The mechanism of a vacuum gate valve slides out through the end of its flat body. This flange gives that end a joint that can be opened. Positions are across and along the opening, from its centre.
- Stainless tube: 88 x 28 mm outside with 6 mm corners, 82 x 22 mm inside with 3 mm corners. It ends 7 mm short of the joint face.
- The tube's inside must stay clear right through.
- Gasket: flat copper, 2 mm thick and 3.4 mm wide round the opening. The bonnet bites it with a land 0.8 mm below its own face.
- Bonnet bolts: twelve M6 at (±19.5, ±10), (±19.5, ±36) and (±8.5, ±51.5), about 9 kN each, entering at least 10 mm.
- Two 4 mm dowels, 10 mm long, at (±19.5, −23) stand out 4 mm.
- Stay between the port faces, 66 mm apart.
- 10⁻¹¹ mbar, 200 °C.
- 400 a year.

A round metal-sealed joint would have to enclose the opening's 84 mm diagonal, and the port faces are only 66 mm apart. So I mill a rectangular flange, 51 x 114 x 13 mm, from 304 plate, which welds to the stainless tube.

A socket 6 mm deep takes the tube with 0.1 mm of gap all round. The weld runs inside, on the vacuum side.

On the joint face, a recess 1.3 mm deep centres the gasket with 0.3 mm of play. In it stands a land 0.5 mm wide and 0.5 mm high, its top 0.8 mm below the face. With the bonnet's land opposite, the copper is bitten 0.2 mm on each side when the plates meet. The recess also guards the land while the mechanism slides past. Twelve bolts at 9 kN on 212 mm of land give about 510 N/mm.

The tapped holes lie outside the gasket, so they can run through. The joint face is milled after welding.

The model, in CadQuery:

```python
"""Body flange."""

import cadquery as cq

BODY_W, BODY_T, BODY_R, WALL = 88, 28, 6, 3
SOCKET = 6
WELD_GAP = 0.1
ROOM_W, ROOM_T, ROOM_R = BODY_W - 2 * WALL, BODY_T - 2 * WALL, BODY_R - WALL
PLATE_W, PLATE_H, PLATE_R = 51, 114, 4
BODY_FLANGE_T = 13
BOLT_D = 6
BOLT_ROW, BOLT_STEPS, END_BOLT = 19.5, (10, 36), (8.5, 51.5)
GASKET_T = 2
GASKET_W = 3.4
GASKET_PLAY = 0.3
LAND_IN, LAND_OUT, LAND_H, BITE = 1.2, 1.7, 0.5, 0.2  # two sunk lands bite the copper until the plates meet
LAND_DEPTH = GASKET_T / 2 - BITE
GASKET_RECESS = LAND_DEPTH + LAND_H
DOWELS, DOWEL_OUT = [(-BOLT_ROW, -23), (BOLT_ROW, -23)], 4  # the bonnet goes on one way only, land over land
BOLTS = [(a * BOLT_ROW, b * z) for a in (-1, 1) for b in (-1, 1) for z in BOLT_STEPS]
BOLTS += [(a * END_BOLT[0], b * END_BOLT[1]) for b in (1, -1) for a in (-1, 1)]
TIGHT = 0.03
DOWEL_D = 4
DOWEL_L = 10
DOWEL_HOLE = DOWEL_D - TIGHT


def room(z, height, grown=0):
    """The inside of the body, seen along the travel, as a block standing on z."""
    return (
        cq.Workplane("XY", origin=(0, 0, z))
        .rect(ROOM_T + 2 * grown, ROOM_W + 2 * grown)
        .extrude(height)
        .edges("|Z")
        .fillet(ROOM_R + grown)
    )


def gasket_recess():
    """The same in body flange and bonnet: it centres the gasket and guards the land."""
    floor = BODY_FLANGE_T - GASKET_RECESS
    land = room(floor, LAND_H, LAND_OUT).cut(room(floor, LAND_H, LAND_IN))
    return room(floor, GASKET_RECESS, GASKET_W + GASKET_PLAY).cut(land)


result = (
    cq.Workplane("XY")
    .rect(PLATE_W, PLATE_H)
    .extrude(BODY_FLANGE_T)
    .edges("|Z")
    .fillet(PLATE_R)
    .cut(gasket_recess())
    .cut(room(0, BODY_FLANGE_T))
    .cut(room(0, SOCKET, WALL + WELD_GAP))
    .faces(">Z")
    .workplane(origin=(0, 0, BODY_FLANGE_T))
    .pushPoints(BOLTS)
    .hole(BOLT_D)
    .faces(">Z")
    .workplane(origin=(0, 0, BODY_FLANGE_T))
    .pushPoints(DOWELS)
    .hole(DOWEL_HOLE, DOWEL_L - DOWEL_OUT)
)
```
